Two of these hold the head of a picture light out from its wall box. Datum: the box's top, at the axis of the arm's foot.

Interfaces
- Foot: upright socket, 6.1 mm bore, from 2 to 7 mm above the datum.
- Far end: socket of 6.1 mm bore and 3.35 mm depth in a hinge barrel. The hinge axis is 181.9 mm forward and 9.3 mm below the datum; the socket's floor is 2.4 mm from it, and the arm enters sloping down at 45 degrees.
- The head is a 25.4 mm tube whose axis circles the hinge at 20 mm. Its highest position is on the wall side, 17 degrees below level.

Needs
- No more than 80 mm above the datum.
- A 2.6 mm sleeve with leads is drawn through.
- 20 N down at the hinge without bending.
- Polished brass look, indoors.
- 40,000 a year.

The load gives 20 × 182 = 3,640 N mm at the foot. A 6 x 1 mm tube in S355 sees 3,640 / 17.0 = 214 MPa, 0.6 of yield; a 5 x 1 mm tube would see 341 MPa. The 4 mm bore also passes the sleeve freely.

The tube is cut, CNC bent, brazed into its sockets and plated. It rises straight, turns forward through 90 degrees at 32 mm radius, then falls through 45 degrees in a long 185 mm bow. Both radii are over five diameters, which keeps the tube round and lets the sleeve slide. The top of the arch is 67 mm above the box.

The last stretch is straight: it gives the far socket a true end, and with the head at its highest the tube still passes 2 mm from the arm.

The bore's far mouth has a 0.5 mm chamfer, since the leads turn a corner there and a sawn edge would cut them.

CAD program (OpenSCAD, mm):

```openscad
// Arm.

$fn = 96;

ARM_D = 6;
ARM_WALL = 1;
ARM_RISE = 32;
KNEE_R = 32;
KNEE_ANGLE = 90;
BOW_R = 185;
BOW_ANGLE = 45;
ARM_RUN = 27;
COLLAR_H = 7;
SOCKET_H = 5;
DUCT_D = ARM_D - 2 * ARM_WALL;
EDGE = 0.5;
SOCKET_SEAT = 2.4;  // from the hinge axis to the arm's end

eps = 0.01;

// Centre of the bow, with x towards the start of its arc.
module at_bow() {
    translate([-KNEE_R, ARM_RISE])
        rotate(KNEE_ANGLE)
            translate([KNEE_R - BOW_R, 0])
                children();
}

// End of the arm, with z pointing back into it.
module at_end() {
    at_bow()
        rotate(BOW_ANGLE)
            translate([BOW_R, ARM_RUN - SOCKET_SEAT])
                rotate([90, 0, 0])
                    children();
}

module bend(r, angle, d, facets) {
    rotate_extrude(angle = angle, $fn = facets)
        translate([r, 0])
            circle(d = d, $fn = 96);
}

// Round rod along the centre line of an arm, over the top of the box;
// "over" lengthens it at both ends.
module arm_path(d, over = 0) {
    start = COLLAR_H - SOCKET_H - over;

    translate([0, start])
        rotate([-90, 0, 0])
            cylinder(d = d, h = ARM_RISE - start + eps);

    translate([-KNEE_R, ARM_RISE])
        bend(KNEE_R, KNEE_ANGLE, d, 192);

    at_bow()
        rotate(-eps)
            bend(BOW_R, BOW_ANGLE + eps, d, 480);

    at_end()
        translate([0, 0, -over])
            cylinder(d = d, h = ARM_RUN - SOCKET_SEAT + over + eps);
}

module mouth() {
    at_end()
        translate([0, 0, -eps])
            cylinder(
                r1 = DUCT_D / 2 + EDGE + eps,
                r2 = DUCT_D / 2 - EDGE,
                h = 2 * EDGE + eps
            );
}

module arm() {
    rotate([90, 0, 90])
        difference() {
            arm_path(ARM_D);
            arm_path(DUCT_D, over = 1);
            mouth();
        }
}

arm();
```
